Design the left leg of a small rover. It holds the wheel's servo and joins it to the frame. Datum: the servo's output axis at the frame's outer side face; x back, y up, z outward.

- Servo: 20 × 34 × 23 mm, upright, output 9.5 mm from its lower end. Its front face has four 1.6 mm holes for 2 mm tapping screws at x = ±8, y = -7.5 and 22.5. The horn is 16 mm across and 3 mm proud; its face belongs at z = 29.5. Each long side has a cable socket in a recess at the back, 11 high and 10 deep, centred at y = 8.
- Frame: underside at y = 49. M3 screws through its 2 mm side wall at x = 16.5 and 54.5, y = 54.5; one down through its floor at x = 25, z = -12.
- A thin lid closes the servo's back.
- Nothing below y = -15. The wheel begins at z = 47.5.

Loads: 4.9 N upward at z = 60, and 0.93 N·m about the axis. Dusty, indoors; two a year.

The frame's bolts lie behind the axle, so the leg slants: its front edge rises at 42°, its rear edge at 46°. I print it in PETG filament on its outer face, with the pocket up and the layers along the slant. The ledge is bent across them, but with only about 2 MPa.

The servo drops into a pocket with 0.2 mm of play all round. A 3 mm floor takes four screws, one at each corner, so the overhanging wheel can't tip the case out. The horn turns in a 17 mm hole, flush with the leg's outer face. Notches on both sides leave the cable sockets open.

Ears 3.5 mm thick reach past the slanted part, so their two bolts can be driven from outside. The wheel's 4.9 × 60 = 290 N·mm would bend the thin side wall, so an 8 mm ledge runs under the frame to the third bolt. Alone, that bolt would carry 290 / 12 = 24 N. Its lock nut is held in a slot under the ledge.

The part in CadQuery (millimetres):

```python
"""Left leg. Slanted leg with two ears and a ledge above, and the servo's pocket below. Inner face on z = 0, +z outward; the frame's side face, from which the brief measures, is z = -3.5 here."""

import math
import cadquery as cq

M3_CLEAR = 3.4
M2_CLEAR = 2.4
PLAY = 0.2  # on each side
LEAD_IN = 0.4
TRAP_FLATS, TRAP_W, TRAP_H, TRAP_MOUTH = 5.7, 10, 5.2, 2.2  # an M3 lock nut is pushed into this slot, which keeps it
TRAP_LIP_Z, TRAP_LIP, TRAP_SHOULDER = 3.8, 1, 2
BODY_W = 100
BODY_H = 60
AXLE_X, AXLE_Z = -1, -49
SERVO_W, SERVO_L, SERVO_T, SERVO_R = 20, 34, 23, 2
SERVO_NOSE = 9.5  # from the output to the lower end
SERVO_MID = SERVO_L / 2 - SERVO_NOSE
SERVO_PITCH_X = 16
SERVO_PITCH_Y = 30
SERVO_HOLES = [(i * SERVO_PITCH_X / 2, SERVO_MID + k * SERVO_PITCH_Y / 2) for k in (-1, 1) for i in (-1, 1)]
PORT_Y = 8
PORT_W = 11
PORT_T = 10
HORN_D = 16
LEG_W, LEG_TOP, LEG_KNEE, LEG_HIP_X = 26, 12.5, -24.5, 53
LEG_FRONT_ANGLE, LEG_REAR_ANGLE = 42, 46
LEG_BROW_R, LEG_CORNER_R, LEG_EDGE = 8, 2, 0.7
FOOT_W, FOOT_DROP = 24, 12
EAR_T, EAR_H, EAR_END, EAR_R = 3.5, 10, 4.5, 1.5
LEG_SCREW_XS, LEG_SCREW_Z = (15.5, 53.5), 5.5
LEDGE_X, LEDGE_L, LEDGE_T, LEDGE_W, LEDGE_SCREW_Y = 24, 18, 8, 18, 38  # takes the wheel's overhang into the floor
HORN_ROOM = 0.5
LEG_IN = BODY_W / 2 + EAR_T


def tan(degrees):
    return math.tan(math.radians(degrees))


def nut_way(flats):
    """Plan of a slot that is open toward +y and ends in a nut's corner."""
    x, side = flats / 2, flats / 2 * tan(30)
    return [(x, TRAP_W), (x, -side), (0, -2 * side), (-x, -side), (-x, TRAP_W)]


def nut_trap(back):
    """A lock nut slides in from +y and stands on z = 0: the cheeks keep it from turning, the lips from falling or being pushed out by its screw."""
    slot, throat = nut_way(TRAP_FLATS), nut_way(TRAP_FLATS - 2 * TRAP_LIP)
    x = TRAP_FLATS / 2
    mouth = [
        (-x, TRAP_MOUTH - LEAD_IN),
        (x, TRAP_MOUTH - LEAD_IN),
        (x + LEAD_IN, TRAP_MOUTH),
        (-x - LEAD_IN, TRAP_MOUTH),
    ]
    lips = (
        cq.Workplane("XY", origin=(0, 0, TRAP_LIP_Z))
        .polyline(slot).close()
        .workplane(offset=TRAP_LIP)
        .polyline(throat).close()
        .loft(ruled=True)
    )
    return (
        cq.Workplane("XZ", origin=(0, TRAP_MOUTH, 0))
        .center(0, TRAP_H / 2)
        .rect(TRAP_W, TRAP_H)
        .extrude(back + TRAP_MOUTH)
        .faces(">Z").edges("|Y").chamfer(TRAP_SHOULDER)
        .cut(cq.Workplane("XY").polyline(slot).close().extrude(TRAP_LIP_Z))
        .cut(cq.Workplane("XY").polyline(mouth).close().extrude(TRAP_LIP_Z))
        .cut(lips)
        .cut(cq.Workplane("XY").polyline(throat).close().extrude(TRAP_H))
    )


def leg_plate(thickness):
    """The leg seen from the side, about the axle: x back, y up."""
    top, knee, hip = LEG_TOP - AXLE_Z, LEG_KNEE - AXLE_Z, LEG_HIP_X - AXLE_X
    brow = -FOOT_W / 2 + (top - knee) / tan(LEG_FRONT_ANGLE)
    hock = top - (hip - FOOT_W / 2) * tan(LEG_REAR_ANGLE)
    return (
        cq.Workplane("XY")
        .polyline([
            (-FOOT_W / 2, -FOOT_DROP),
            (FOOT_W / 2, -FOOT_DROP),
            (FOOT_W / 2, hock),
            (hip, top),
            (brow, top),
            (-FOOT_W / 2, knee),
        ])
        .close()
        .extrude(thickness)
        .edges("|Z")
        .edges(cq.selectors.NearestToPointSelector((brow, top, thickness / 2)))
        .fillet(LEG_BROW_R)
        .edges("|Z")
        .filter(lambda e: abs(e.Center().x) < FOOT_W / 2 + PLAY or e.Center().x > hip - PLAY)
        .fillet(LEG_CORNER_R)
    )


frame_y, trap = -AXLE_Z, nut_trap(LEG_IN - LEDGE_SCREW_Y)
ear_x = sum(LEG_SCREW_XS) / 2 - AXLE_X
ear_l = LEG_SCREW_XS[1] - LEG_SCREW_XS[0] + 2 * EAR_END

leg = leg_plate(LEG_W).faces(">Z").edges().chamfer(LEG_EDGE)  # a chamfer for the soft edge, as this face lies on the bed

# ears, and the ledge under the frame
ears = (
    leg_plate(EAR_T)
    .intersect(
        cq.Workplane("XY")
        .center(ear_x, frame_y + BODY_H / 2)
        .rect(ear_l, BODY_H)
        .extrude(EAR_T)
    )
    .union(
        cq.Workplane("XY")
        .center(ear_x, frame_y + EAR_H / 2)
        .rect(ear_l, EAR_H)
        .extrude(EAR_T)
        .edges("|Z").fillet(EAR_R)
    )
    .cut(
        cq.Workplane("XY")
        .pushPoints([(x - AXLE_X, frame_y + LEG_SCREW_Z) for x in LEG_SCREW_XS])
        .circle(M3_CLEAR / 2)
        .extrude(EAR_T)
    )
    .translate((0, 0, -EAR_T))
)
ledge = (
    cq.Workplane("XY")
    .center(LEDGE_X - AXLE_X, frame_y - LEDGE_T / 2)
    .rect(LEDGE_L, LEDGE_T)
    .extrude(-EAR_T - LEDGE_W)
    .faces("<Z").edges().chamfer(LEAD_IN)
)
ledge_hole = (
    cq.Workplane("XZ", origin=(LEDGE_X - AXLE_X, frame_y, LEDGE_SCREW_Y - LEG_IN))
    .circle(M3_CLEAR / 2)
    .extrude(LEDGE_T)
)
trap = (
    trap.rotate((0, 0, 0), (0, 0, 1), 180)
    .rotate((0, 0, 0), (1, 0, 0), 90)
    .translate((LEDGE_X - AXLE_X, frame_y - LEDGE_T, LEDGE_SCREW_Y - LEG_IN))
)
leg = leg.union(ears).union(ledge).cut(ledge_hole).union(trap)

# pocket for the servo, with a notch at each bus socket
pocket_w, pocket_l = SERVO_W + 2 * PLAY, SERVO_L + 2 * PLAY
pocket = (
    cq.Workplane("XY")
    .center(0, SERVO_MID)
    .rect(pocket_w, pocket_l)
    .extrude(SERVO_T)
    .edges("|Z").fillet(SERVO_R + PLAY)
)
pocket_rim = cq.selectors.BoxSelector(
    (-pocket_w / 2 - PLAY, SERVO_MID - pocket_l / 2 - PLAY, -PLAY),
    (pocket_w / 2 + PLAY, SERVO_MID + pocket_l / 2 + PLAY, PLAY),
    boundingbox=True,
)
ports = (
    cq.Workplane("XY")
    .center(0, PORT_Y)
    .rect(FOOT_W + 2 * LEG_CORNER_R, PORT_W)
    .extrude(PORT_T)
)
leg = leg.cut(pocket).edges(pocket_rim).chamfer(LEAD_IN).cut(ports)

# the servo is screwed to the pocket's floor at all four corners
floor = cq.Workplane("XY", origin=(0, 0, SERVO_T))
leg = (
    leg.cut(floor.circle(HORN_D / 2 + HORN_ROOM).extrude(LEG_W - SERVO_T))
    .cut(floor.pushPoints(SERVO_HOLES).circle(M2_CLEAR / 2).extrude(LEG_W - SERVO_T))
)

result = leg
```
